Upper housing of a micro servo, which also mounts it in an aircraft. Origin: middle of the servo's underside; x toward the motor, z up, mm.
- Frame below: joint z=6.7, outline 26×11.5; rim inside, 9.26 wide, x=-11.8 to 9.45, corners cut 2.6, top 8; locating uprights 1.1×10.2 at x=1.9 and 5.7, top 10.75.
- Screws from below at (±11.4, ±4.15): 1 mm, tips z=10.65.
- Tray: top face z=12.9, slot 26.5×12, 2 mm screws 31.5 apart.
- Output gear, x=-7.5: 7.8 across, z=14.35 to 17.55; journal 4.7, to 19.4, 50 N sideways; arm above 19.6.
- Its lug, radius 4.35, 24° wide, points to -x; stop it 95° each way at 0.08 N m.
- Pins: 1 mm, x=-2.3, top 18.4; 0.8 mm, x=2.7, top 13.5±0.25.
- Gears on them: 7.8 across from z=12.45, top 17.55; 6.5 across, top 12.25.
- Motor pinion: x=6.7, top 12.95.
- Label: 4.6×10×0.1, x=3.5.
- Yearly: 200,000.

The roof has to be a bearing, a stop and a lid at once. I mould it in polycarbonate, which is tough and lets the case screws form their own threads in 0.85 pilots.

The ceiling is at z=17.6, just over the gears, and the roof is 1.2 thick. A ring 0.5 high lengthens the output bore to 1.7, 1.5 of it past the lead-in, so 50 N presses on it at about 7 MPa. Beyond the motor's axis nothing rises past 13, so the roof slopes down there.

Two abutments start at radius 4.05. That clears the teeth by 0.15 and catches the lug by 0.3. The boss for the short pin stands 0.25 off the pin's axis; centred, it would rub the neighbouring 7.8 wheel. The long pin's socket leaves a skin of only 0.25 in the roof, the price of a low case.

The tabs are 1.6 thick, with fillets at their roots because polycarbonate cracks from sharp corners. The mould parts at their underside, and the walls draft both ways from it.

CAD program (CadQuery, mm):

```python
"""Gear cover."""

import math
import cadquery as cq

FIT = 0.1
RUN = 0.04
SLIDE = 0.02
END_FLOAT, SLACK = 0.05, 0.15  # END_FLOAT at each face in a stack of gears, SLACK over a part that is shut in or latched
ENTRY, FUNNEL_H = 0.3, 0.2  # lead-in of bores, pockets and guides; in short bearings it is only FUNNEL_H deep
CASE_L, CASE_W, CASE_R = 26, 11.5, 0.6
WALL, DRAFT, LEAD_IN = 1.05, 0.5, 0.2
SHUT_OFF = 3  # draft on the outside of the ring round the output
HIGH_SEAM = 6.7
ROOF_Z = 18.8
ROOF_T, EDGE_R, ROOT_R = 1.2, 0.35, 0.25
CEILING_Z = ROOF_Z - ROOF_T
SLOPE_X, SLOPE_END_Z, SLOPE_R = 7.3, 15.1, 3
TAB_SPAN, TAB_TOP, TAB_T, TAB_R = 36.5, 14.5, 1.6, 0.8
TAB_Z = TAB_TOP - TAB_T
MOUNT_PITCH, MOUNT_D = 31.5, 2.1  # clearance for 2 mm servo screws
EJECTOR_Y, EJECTOR_D, EJECTOR_DEPTH = 3.6, 2, 0.05
RING_D, RING_TOP = 6.7, 19.3
LABEL_X = 3.5
RECESS_L, RECESS_W, RECESS_DEPTH = 5.7, 10.3, 0.15
COVER_IN_L, COVER_IN_W = 23.8, 9.3  # inside the gear cover at its rim
SCREW_X, SCREW_Y = 11.4, 4.15
GUSSET = 2.6  # along each wall, across the inside corners
MOTOR_DECK_Z = 10.75
GUIDES_X, GUIDE_T, GUIDE_SPAN = (1.9, 5.7), 1.1, 10.2  # uprights of the motor deck; they run in grooves of the gear cover and locate it
ROOF_PAD_X, ROOF_PAD_L, ROOF_PAD_Y, ROOF_PAD_Z = -3.3, 1.8, 4, 16.6  # under the roof, on each side wall
SCREW_L, SCREW_PITCH, SCREW_PILOT, SCREW_CLEAR = 10, 0.35, 0.85, 1.2
CASE_SEAT_Z = 0.65
PILOT_SPARE = 0.7
STAGE_CENTRES = (4, 5, 5.2, 5.2, 5.2)
OUTPUT_X = -7.5
LONG_PIN_X = OUTPUT_X + STAGE_CENTRES[4]
SHORT_PIN_X = LONG_PIN_X + STAGE_CENTRES[1]
LONG_PIN_D = 1
LONG_PIN_L = 10
LONG_PIN_Z = 8.4
SHORT_PIN_D, SHORT_PIN_L, SHORT_PIN_BAND = 0.8, 4, 0.25  # ISO 2338 dowel, with that standard's band on its length
SOCKET_BOSS_D = 2.4
BOSS_OFFSET = 0.25
WHEEL_GAP = 0.15  # between wheels that overlap; the first two gears stand in wells of the motor deck
GEAR_1_Z, GEAR_1_WHEEL_H, GEAR_1_PINION_H = 10.55, 0.65, 1.05
GEAR_2_Z, GEAR_2_WHEEL_H = 10.4, 0.7
GEAR_3_Z, GEAR_3_WHEEL_H = GEAR_2_Z + GEAR_2_WHEEL_H + WHEEL_GAP, 1.05
GEAR_4_Z, GEAR_4_WHEEL_H = GEAR_3_Z + GEAR_3_WHEEL_H + WHEEL_GAP, 1.75
OUTPUT_Z = GEAR_4_Z + GEAR_4_WHEEL_H + WHEEL_GAP
JOURNAL_D = 4.8
TRAVEL, LUG_HALF, LUG_R, STOP_R, STOP_ARC = 95, 12, 4.35, 4.05, 16  # the controller stays within 90
MOTOR_L = 8.8
TAIL_L = 0.5
MOTOR_Z = WALL + SLACK - TAIL_L
MOTOR_TOP = MOTOR_Z + MOTOR_L
SCREWS_AT = [(i * SCREW_X, j * SCREW_Y) for i in (-1, 1) for j in (-1, 1)]


def level(z, x=0):
    return cq.Workplane("XY", origin=(x, 0, z))


def sector_outline(inner_r, outer_r, start, end, z, x=0):
    def at(r, angle):
        return r * math.cos(math.radians(angle)), r * math.sin(math.radians(angle))

    middle = (start + end) / 2
    return (
        level(z, x)
        .moveTo(*at(inner_r, start))
        .lineTo(*at(outer_r, start))
        .threePointArc(at(outer_r, middle), at(outer_r, end))
        .lineTo(*at(inner_r, end))
        .threePointArc(at(inner_r, middle), at(inner_r, start))
        .close()
    )


def rounded_outline(length, width, radius, z):
    return level(z).placeSketch(cq.Sketch().rect(length, width).vertices().fillet(radius))


def case_outline(z):
    return rounded_outline(CASE_L, CASE_W, CASE_R, z)


def inner_outline(length, width, z):
    """The inside of a case part, with a gusset across each corner for the screws."""
    return level(z).placeSketch(cq.Sketch().rect(length, width).vertices().chamfer(GUSSET))


def under_roof(inset):
    """The case from the side: flat roof, rounded knee and slope."""
    fall = (ROOF_Z - SLOPE_END_Z) / (CASE_L / 2 - SLOPE_X)
    outline = (
        cq.Workplane("XZ", origin=(0, CASE_W, 0))
        .polyline([(-CASE_L, -ROOF_Z), (CASE_L, -ROOF_Z), (CASE_L, ROOF_Z - fall * (CASE_L - SLOPE_X)), (SLOPE_X, ROOF_Z), (-CASE_L, ROOF_Z)])
        .close()
    )
    if inset:
        outline = outline.offset2D(-inset, "intersection")
    knee = cq.selectors.NearestToPointSelector((SLOPE_X, 0, ROOF_Z))
    return outline.extrude(2 * CASE_W).edges(knee).fillet(SLOPE_R - inset)


def funnel(bore_d, x, z):
    """The lead-in of a bore whose mouth lies at z and which runs up from there."""
    return cq.Solid.makeCone(bore_d / 2 + ENTRY, bore_d / 2, FUNNEL_H, cq.Vector(x, 0, z))


def roof_rim(body):
    """The edges where roof and slope meet the walls."""
    return body.faces().filter(lambda face: face.normalAt().z > 0.5).edges("(not |Y) or <X or >X")


def gear_cover_room():
    room = inner_outline(COVER_IN_L, COVER_IN_W, HIGH_SEAM).extrude(ROOF_Z - HIGH_SEAM, taper=DRAFT)
    room = room.intersect(under_roof(ROOF_T))
    room = roof_rim(room).fillet(ROOT_R)
    # Relief in the end wall where the output gear's lug passes
    relief = (
        level(CEILING_Z - END_FLOAT, OUTPUT_X)
        .circle(LUG_R + FIT)
        .extrude(HIGH_SEAM + END_FLOAT - CEILING_Z, taper=-DRAFT)
    )
    # Grooves for the uprights of the motor deck
    grooves = (
        level(HIGH_SEAM)
        .pushPoints([(x, 0) for x in GUIDES_X])
        .rect(GUIDE_T + RUN, GUIDE_SPAN + RUN)
        .extrude(MOTOR_DECK_Z + SLACK - HIGH_SEAM, taper=DRAFT)
    )
    return room.union(relief).union(grooves)


boss_z = GEAR_1_Z + GEAR_1_PINION_H + GEAR_1_WHEEL_H + END_FLOAT
stop_angle = 180 - TRAVEL - LUG_HALF

# Body, drafted both ways from the underside of the tabs
cover = case_outline(TAB_Z).extrude(ROOF_Z - TAB_Z + WALL, taper=DRAFT).intersect(under_roof(0))
cover = roof_rim(cover).fillet(EDGE_R)
cover = cover.union(case_outline(TAB_Z).extrude(HIGH_SEAM - TAB_Z, taper=DRAFT))

# Tabs
tabs = (
    rounded_outline(TAB_SPAN, CASE_W, TAB_R, TAB_Z)
    .extrude(TAB_T, taper=DRAFT)
    .faces(">Z")
    .edges()
    .fillet(EDGE_R)
)
cover = cover.union(tabs)

# Fillets at their roots, since polycarbonate cracks from a sharp corner
root_w = 2 * (CASE_W / 2 - CASE_R - LEAD_IN)
roots = (
    cq.Workplane("XY")
    .box(CASE_L - FIT, root_w, TAB_T + 2 * EDGE_R)
    .union(cq.Workplane("XY").box(CASE_L + 2 * EDGE_R, root_w, TAB_T))
    .edges("|Y")
    .sort(lambda edge: edge.Center().Length)[:4]
    .fillet(ROOT_R)
    .translate((0, 0, TAB_Z + TAB_T / 2))
)
cover = (
    cover.union(roots)
    .cut(level(TAB_Z).rarray(MOUNT_PITCH, 1, 2, 1).circle(MOUNT_D / 2).extrude(TAB_T))
    .cut(level(TAB_Z).rarray(MOUNT_PITCH, 2 * EJECTOR_Y, 2, 2).circle(EJECTOR_D / 2).extrude(EJECTOR_DEPTH))
)

# Ring round the output, and the label's recess
ring = (
    level(ROOF_Z, OUTPUT_X)
    .circle(RING_D / 2)
    .extrude(RING_TOP - ROOF_Z, taper=SHUT_OFF)
    .faces(">Z")
    .edges()
    .fillet(LEAD_IN)
)
recess = (
    level(ROOF_Z - RECESS_DEPTH, LABEL_X)
    .rect(RECESS_L, RECESS_W)
    .extrude(RECESS_DEPTH)
    .edges("|Z")
    .fillet(LEAD_IN)
)
cover = cover.union(ring).cut(recess).cut(gear_cover_room())

# Abutments for the output gear's lug
for start in (stop_angle - STOP_ARC, -stop_angle):
    abutment = sector_outline(STOP_R, CASE_W / 2 - WALL / 2, start, start + STOP_ARC, OUTPUT_Z, OUTPUT_X)
    cover = cover.union(abutment.extrude(CEILING_Z - OUTPUT_Z))

# Pads that stiffen the roof beside the long pin
pads = (
    level(ROOF_PAD_Z)
    .pushPoints([(ROOF_PAD_X, side * (ROOF_PAD_Y + WALL / 2)) for side in (-1, 1)])
    .rect(ROOF_PAD_L, WALL)
    .extrude(CEILING_Z - ROOF_PAD_Z)
)
cover = cover.union(pads)

# Boss over the first gear, and sliding sockets for both pins
boss = level(boss_z, SHORT_PIN_X + BOSS_OFFSET).circle(SOCKET_BOSS_D / 2).extrude(CEILING_Z - boss_z, taper=-DRAFT)
cover = cover.union(boss)
for x, d, mouth, end in (
    (SHORT_PIN_X, SHORT_PIN_D, boss_z, MOTOR_TOP + SHORT_PIN_L + SHORT_PIN_BAND + END_FLOAT),
    (LONG_PIN_X, LONG_PIN_D, CEILING_Z, LONG_PIN_Z + LONG_PIN_L + SLACK),
):
    cover = cover.cut(level(mouth, x).circle((d + SLIDE) / 2).extrude(end - mouth))
    cover = cover.cut(funnel(d + SLIDE, x, mouth))

# Output bearing, and pilots for the case screws
cover = cover.cut(level(CEILING_Z, OUTPUT_X).circle(JOURNAL_D / 2).extrude(RING_TOP - CEILING_Z))
cover = cover.cut(funnel(JOURNAL_D, OUTPUT_X, CEILING_Z))
pilots = (
    level(HIGH_SEAM)
    .pushPoints(SCREWS_AT)
    .circle(SCREW_PILOT / 2)
    .extrude(CASE_SEAT_Z + SCREW_L + PILOT_SPARE - HIGH_SEAM)
)
cover = cover.cut(pilots)
for x, y in SCREWS_AT:
    cover = cover.cut(cq.Solid.makeCone(SCREW_CLEAR / 2, SCREW_PILOT / 2, SCREW_PITCH, cq.Vector(x, y, HIGH_SEAM)))

result = cover
```
